Users of a robot often add a hose or cable of their own along the upper arm, and want a place to strap it. The arm's casting has a small machined pad for this, 48 mm long and 24 mm high, with two M8 threads 24 mm apart along the arm. Below, it ends at a web of the casting, which stands 36 mm proud of the pad's face and reaches 18 mm ahead of its front edge, where the web's top rounds downward. The front thread is 12 mm from the pad's front edge and 11 mm below its top. A strap must pass right round the part ahead of the pad, where above the web there is free room for 50 mm at the level of the pad's face. Behind that level the arm's round barrel falls away, by 6 mm at 20 mm below the pad's top and by 21 mm at the top. The load is a hose's weight and tug, in a place open to water and dust. The yearly need is 1,500.

A strap needs a free end to go round, and shoulders to keep it there. A flat strip gives the free end: 78 × 20 mm, with 48 mm on the pad and 30 mm standing free ahead of it.

A plain end has no shoulders. The hose runs along the strip, so a forward tug can draw the strap off such an end. Each long edge of the free end therefore has a notch 3 mm deep and 16 mm long, starting 7 mm from the front; that leaves 14 mm of width.

The strip is laser cut from 3 mm S235 and zinc plated. At 1,500 a year a blanking tool wouldn't earn its cost on so simple a part, and the same sheet serves other brackets.

Two 9 mm holes take the M8 screws. Two are needed, because on a single screw the strip would swing round when a hose pulls. A width of 20 mm gives the 13 mm screw heads a full bearing and leaves at least 4.5 mm beside each hole. The corners of the strip are rounded by 3 mm and those of the notches by 1 mm, so that they don't cut a hand. The strap bears on the edges of the notches, which the laser leaves sharp, so all edges must be broken by about 0.5 mm before plating; the model still has them sharp.

CAD program (build123d, mm):

```python
"""Strap plate.

The origin lies on the elbow's axis, in the middle plane of the upper arm; the front is -x and up is +z.
The pad's face is at y = 100, its front edge at x = -204 and its top at z = 274.
"""

import math
from functools import cache
from typing import NamedTuple
from build123d import *

def point(face, level, u=0, v=0):
    return Vector(*{"X": (level, u, v), "Y": (u, level, v), "Z": (u, v, level)}[face[-1]])


def normal(face):
    return point(face, -1 if face[0] == "-" else 1)


def facing(face, level=0, u=0, v=0):
    """A place on a face, with its z axis looking out."""
    return Location(Plane(point(face, level, u, v), x_dir=(0, 1, 0) if face[1] == "X" else (1, 0, 0), z_dir=normal(face)))


def grid(us, vs):
    return [(u, v) for u in us for v in vs]


PITCH = {3: 0.5, 4: 0.7, 5: 0.8, 6: 1, 8: 1.25, 10: 1.5, 12: 1.75, 16: 2, 20: 2.5, 24: 3}
CLEARANCE = {3: 3.4, 4: 4.5, 5: 5.5, 6: 6.6, 8: 9, 10: 11, 12: 13.5, 16: 17.5}
HEAD = {3: (5.5, 2.5), 4: (7, 3), 5: (8.5, 4), 6: (10, 5), 8: (13, 6), 10: (16, 8), 12: (18, 10), 16: (24, 14)}  # ISO 4762: head, key
WASHERS = {8: (8.4, 16, 1.6), 16: (17, 28, 2.5)}  # ISO 7089 and ISO 7092: bore, outside, thickness


class Drilling(NamedTuple):
    """A hole of diameter d; with a pitch it is tapped so deep, and drilled three pitches further."""
    at: Vector
    way: Vector
    d: float
    depth: float
    pitch: float = 0
    reamed: bool = False


class Seat(NamedTuple):
    """A machined round pocket, from the level of its mouth to that of its floor."""
    face: str
    centre: tuple
    d: float
    mouth: float
    floor: float
    lead: float = 1


class Bolts(NamedTuple):
    """Screws whose heads bear at one level of a link, and pass through grip before their thread takes hold."""
    link: Location
    face: str
    level: float
    spots: list
    d: int
    length: float
    grip: float = 0
    sunk: float = 0
    fine: float = 0
    washer: float = 0

    def places(self):
        return [self.link * facing(self.face, self.level, *s) for s in self.spots]

    def bores(self, piece, start, d, depth, pitch=0):
        planes = [Plane((piece or self.link).inverse() * p) for p in self.places()]
        return [Drilling(p.origin - p.z_dir * start, -p.z_dir, d, depth, pitch) for p in planes]

    def clear(self, piece=None):
        return self.bores(piece, 0, CLEARANCE[self.d], self.grip + 1)

    def tapped(self, piece=None, depth=0):
        pitch = self.fine or PITCH[self.d]
        return self.bores(piece, self.grip, self.d, depth or math.ceil(self.length - self.grip + 2 * pitch), pitch)

    @property
    def skin(self):
        return self.level + (self.sunk if self.face[0] == "+" else -self.sunk)

    @property
    def bearing_d(self):
        return WASHERS[self.d][1] if self.washer and self.sunk else HEAD[self.d][0]

    def counterbores(self):
        return [Seat(self.face, s, self.bearing_d + 2, self.skin, self.level, 0) for s in self.spots]


SHOULDER = (-320, 780)
LOWER_ARM = 1075
POSE = (9, -65, 70, -25, 116, 0)
CENTRE = (0, 0)
FRAME = Rot(0, 0, POSE[0])
LOWER = FRAME * Pos(point("Y", 0, *SHOULDER)) * Rot(0, -POSE[1], 0)
UPPER = LOWER * Pos(0, 0, LOWER_ARM) * Rot(0, -POSE[2], 0)
SHEET = 3
# A notch in each long edge of the free end keeps the strap from sliding off
STRAP_PLATE = [(-234, 254, 3), (-227, 254, 1), (-227, 257, 1), (-211, 257, 1), (-211, 254, 1), (-156, 254, 3),
               (-156, 274, 3), (-211, 274, 1), (-211, 271, 1), (-227, 271, 1), (-227, 274, 1), (-234, 274, 3)]
STRAP_FACE = 100
STRAP_SCREWS = Bolts(UPPER, "+Y", STRAP_FACE + SHEET, grid((-192, -168), (263,)), 8, 16, SHEET)


def outline(corners):
    """A sketch through the corners, each rounded by its radius."""
    stops = []
    for before, (u, v, *radius), after in zip(corners[-1:] + corners[:-1], corners, corners[1:] + corners[:1]):
        at = Vector(u, v)
        if not any(radius):
            stops.append((at,))
            continue
        a, b = (Vector(*before[:2]) - at).normalized(), (Vector(*after[:2]) - at).normalized()
        half = math.acos(a.dot(b)) / 2
        run, rise = radius[0] / math.tan(half), radius[0] / math.sin(half) - radius[0]
        stops.append((at + a * run, at + (a + b).normalized() * rise, at + b * run))
    with BuildSketch() as sketch:
        with BuildLine():
            for stop, following in zip(stops, stops[1:] + stops[:1]):
                if len(stop) == 3:
                    ThreePointArc(*stop)
                Line(stop[-1], following[0])
        make_face()
    return sketch.face()


def plane(axis, level):
    return {"X": Plane.YZ.offset(level), "Y": Plane.XZ.offset(-level), "Z": Plane.XY.offset(level)}[axis]


def pad(axis, corners, start, end, taper=0, edge=0, foot=0, mode=Mode.ADD):
    """Extrudes an outline along an axis; it narrows toward its end, whose edge is rounded, as its foot may be."""
    way = point(axis, end - start).normalized()
    with BuildPart() as feature:
        extrude(plane(axis, start) * outline(corners), abs(end - start), dir=way)
        if taper:
            draft([f for f in feature.faces() if abs(f.normal_at().dot(way)) < 0.5], Plane(point(axis, start), z_dir=way), taper)
        for radius, which in ((edge, -1), (foot, 0)):
            if radius:
                fillet(feature.faces().sort_by(Axis((0, 0, 0), way))[which].edges(), radius)
    add(feature.part, mode=mode)


def turned(profile, axis="Z", centre=CENTRE, sweep=360, mode=Mode.ADD):
    """Revolves a profile about an axis."""
    with BuildPart() as feature:
        revolve(Plane.XZ * outline(profile), Axis.Z, sweep)
    add(facing("+" + axis, 0, *centre) * feature.part, mode=mode)


@cache
def drilled_room(d, depth, pitch):
    r, full = (d - pitch) / 2, depth + 3 * pitch
    with BuildPart() as room:
        turned([(0, -0.5), (d / 2, -0.5), *([(d / 2, depth), (r, depth)] if pitch else []), (r, full), (0, full + 0.6 * r)])
    return room.part


def drill(drillings):
    add([Plane(h.at, z_dir=h.way) * drilled_room(h.d, h.depth, h.pitch) for h in drillings], mode=Mode.SUBTRACT)


axis = "Y"
corners = STRAP_PLATE
level = STRAP_FACE
thickness = SHEET
drillings = STRAP_SCREWS.clear()
windows = ()

with BuildPart() as piece:
    pad(axis, corners, level, level + thickness)
    for window in windows:
        pad(axis, window, level, level + thickness, mode=Mode.SUBTRACT)
    drill(drillings)

result = piece.part
```
